Two inductive heads report the end positions of a cylinder rod, and this piece on the rod's tail is what they see; 1,000 a year. The tail ends in a tenon 5 mm wide, 1.4 mm long and 6.8 mm across, with an M3 thread on the axis. The heads look up from 10 mm below the axis. Their range is 2 mm, their coils are 4 mm across, and each coil's centre lies 0.8 mm behind the tail's end when the rod stops there. The piece travels in a slot-shaped room, 11 mm wide, with a round top 5.5 mm above the axis; at the front stop, its foremost 2.4 mm is a channel 10 mm wide. Round the rear stop the room is open at the top, and the sensor block covers it, flat and 4.5 mm above the axis. The block lies on a foam gasket, whose underside is 3.8 mm above the axis and whose window, 15 mm long, ends 3.8 mm behind the tail's end at that stop. At the stops there is room from 2.8 mm ahead of the tail's end to 4.8 mm behind it, but the rod may overrun by 1.2 mm either way.

Inductive heads respond best to iron, so the target is mild steel, milled from flat bar and blackened against rust.

It hangs from the tail, with its foot 9 mm below the axis: 1 mm from the heads, half their range. It is 8 mm wide and 4.5 mm thick. The chamfered foot keeps 4 mm of flat length, which covers the coil exactly at each stop.

Square upper corners would lie 5.7 mm from the axis and touch the round top, so they are cut by 2 mm. A 5.04 mm slot, 1.2 mm deep, fits over the tenon and stops the target turning. The tenon is longer than the slot, so the slot's floor seats on the tail's end. A countersunk hole takes the M3 screw, whose head must lie flush, because after the overrun only 0.3 mm is left behind the target.

The top, 4 mm above the axis, passes 0.5 mm under the sensor block, but a gasket window of 15 mm is too short for it: at full overrun to the rear the target's back lies 0.7 mm past the end of the window, so that, less the 0.5 mm chamfer, the top runs 0.2 mm past it and 0.2 mm into the foam. A top low enough to pass under the foam would bring its chamfer into the countersink, so the gasket's designer is asked to lengthen the window from 15 to 16 mm. It then ends level with the room, and the target, drawn for that window, stays 0.3 mm clear of the foam.

CAD program (CadQuery, mm):

```python
"""Target. The rod's axis runs along x, +x points forward, +z points up, and x = 0 is the front face, 1.2 mm ahead of the tail's end."""

import cadquery as cq

EDGE = 0.5  # broken edges and lead-ins
PILOT_PLAY = 0.04
CLEAR = {2: 2.4, 3: 3.4, 4: 4.5, 5: 5.5}
SINK_D = {3: 6.72, 4: 8.96}  # ISO 10642
TAIL_D = 8
TENON_W = 5
TAIL_TAP = 3
TARGET_L, TARGET_W, TARGET_CORNER, TARGET_SLOT_L = 4.5, 8, 2, 1.2
SENSOR_GAP, FREE_ZONE = 1, 6  # to the target, and to the tail: three times the range
SENSOR_TOP = -TAIL_D / 2 - FREE_ZONE

TARGET_SIDE, TARGET_FOOT = TARGET_W / 2, SENSOR_TOP + SENSOR_GAP
TARGET_OUTLINE = [
    (TARGET_SIDE, TARGET_FOOT), (TARGET_SIDE, TARGET_SIDE - TARGET_CORNER), (TARGET_SIDE - TARGET_CORNER, TARGET_SIDE),
    (TARGET_CORNER - TARGET_SIDE, TARGET_SIDE), (-TARGET_SIDE, TARGET_SIDE - TARGET_CORNER), (-TARGET_SIDE, TARGET_FOOT)]

# It hangs from the tail, and its foot passes over the heads
target = (
    cq.Workplane("YZ")
    .polyline(TARGET_OUTLINE).close()
    .extrude(-TARGET_L)
    .faces("<X").edges().chamfer(EDGE)
    .cut(cq.Workplane().box(2 * TARGET_SLOT_L, TARGET_W, TENON_W + PILOT_PLAY))
    .faces("<X").workplane(origin=(0, 0, 0))
    .cskHole(CLEAR[TAIL_TAP], SINK_D[TAIL_TAP], 90)
)

result = target
```
